Keeps a battery pack from sliding about on the flat steel floor of a tracked carrier. Other pieces hold it down from above.

Datum: the pack's centre, on the floor.
- Pack 420 x 240 x 140 mm, 19 kg, corners rounded to 8 mm, lowered in from above.
- A 3 mm rubber mat lies under the pack.
- Hold-down posts, 14 mm across, stand at x −115 and 145, y ±142.
- Sideways knocks of 1 g: about 190 N in any direction.
- Dry inside the hull, though some damp may gather.
- 300 a year.

The knock is small, so 2 mm S235 does: 190 N on the shorter lip, about 12 mm above the base, bends it to some 23 MPa. The tray is one laser-cut frame with four lips folded up, and it is welded to the floor.

Inside the lips it measures 423 x 243 mm, which gives the pack 1.5 mm all round to drop in. The lips are 20 mm high. Less the sheet and the mat, 15 mm of them hold the pack.

They are 300 and 150 mm long and stop well short of the corners. The folds therefore never meet, no corner needs welding, and water can drain. A window of 340 x 160 mm takes out 0.85 kg and leaves a rim 40 mm wide under the pack's edges. At 247 mm over the lips, the tray clears the posts by 11.5 mm a side.

The model, in FreeCAD:

```python
"""Battery tray."""

import math

import FreeCAD as App
import Part
from FreeCAD import Vector

BATTERY = (420, 240, 140)
TRAY_T = 2
TRAY_H = 20
TRAY_PLAY = 1.5
TRAY_RIM = 40


def folded(line, t):
    """The section of sheet that is folded along this middle line, with an inner radius of one thickness."""
    half = line[-1].x
    height = line[-1].z
    inner, outer = half - t / 2, half + t / 2
    bend = outer - 2 * t  # centre of the bend, at a height of 2 * t

    def arc(side, radius):
        d = radius * math.sqrt(0.5)
        return Part.Arc(
            Vector(side * (bend + radius), 0, 2 * t),
            Vector(side * (bend + d), 0, 2 * t - d),
            Vector(side * bend, 0, 2 * t - radius),
        ).toShape()

    def segment(x1, z1, x2, z2):
        return Part.LineSegment(Vector(x1, 0, z1), Vector(x2, 0, z2)).toShape()

    return Part.Face(Part.Wire([
        segment(-outer, height, -outer, 2 * t),
        arc(-1, 2 * t),
        segment(-bend, 0, bend, 0),
        arc(1, 2 * t),
        segment(outer, 2 * t, outer, height),
        segment(outer, height, inner, height),
        segment(inner, height, inner, 2 * t),
        arc(1, t),
        segment(bend, t, -bend, t),
        arc(-1, t),
        segment(-inner, 2 * t, -inner, height),
        segment(-inner, height, -outer, height),
    ]))


TRAY_INSIDE = (BATTERY[0] + 2 * TRAY_PLAY, BATTERY[1] + 2 * TRAY_PLAY)
TRAY_FLAT = (TRAY_INSIDE[0] - 4 * TRAY_T, TRAY_INSIDE[1] - 4 * TRAY_T)  # ends short of the lips' bends
TRAY_WINDOW, TRAY_WINDOW_R = (BATTERY[0] - 2 * TRAY_RIM, BATTERY[1] - 2 * TRAY_RIM), 20
TRAY_LIPS = (300, 150)  # lengths of the long and the short lips


def tray_line(inside):
    half = (inside + TRAY_T) / 2
    return [
        Vector(-half, 0, TRAY_H),
        Vector(-half, 0, TRAY_T / 2),
        Vector(half, 0, TRAY_T / 2),
        Vector(half, 0, TRAY_H),
    ]


tray = Part.makeBox(*TRAY_FLAT, TRAY_T, Vector(-TRAY_FLAT[0] / 2, -TRAY_FLAT[1] / 2, 0))
for angle, inside, lip in ((90, TRAY_INSIDE[1], TRAY_LIPS[0]), (0, TRAY_INSIDE[0], TRAY_LIPS[1])):
    sheet = folded(tray_line(inside), TRAY_T).extrude(Vector(0, lip, 0))
    sheet.translate(Vector(0, -lip / 2, 0))
    sheet.rotate(Vector(0, 0, 0), Vector(0, 0, 1), angle)
    tray = tray.fuse(sheet).removeSplitter()

window = Part.makeBox(*TRAY_WINDOW, TRAY_T, Vector(-TRAY_WINDOW[0] / 2, -TRAY_WINDOW[1] / 2, 0))
window = window.makeFillet(TRAY_WINDOW_R, [e for e in window.Edges if e.BoundBox.ZLength > TRAY_T / 2])
tray = tray.cut(window)

result = tray
Part.show(result)
```
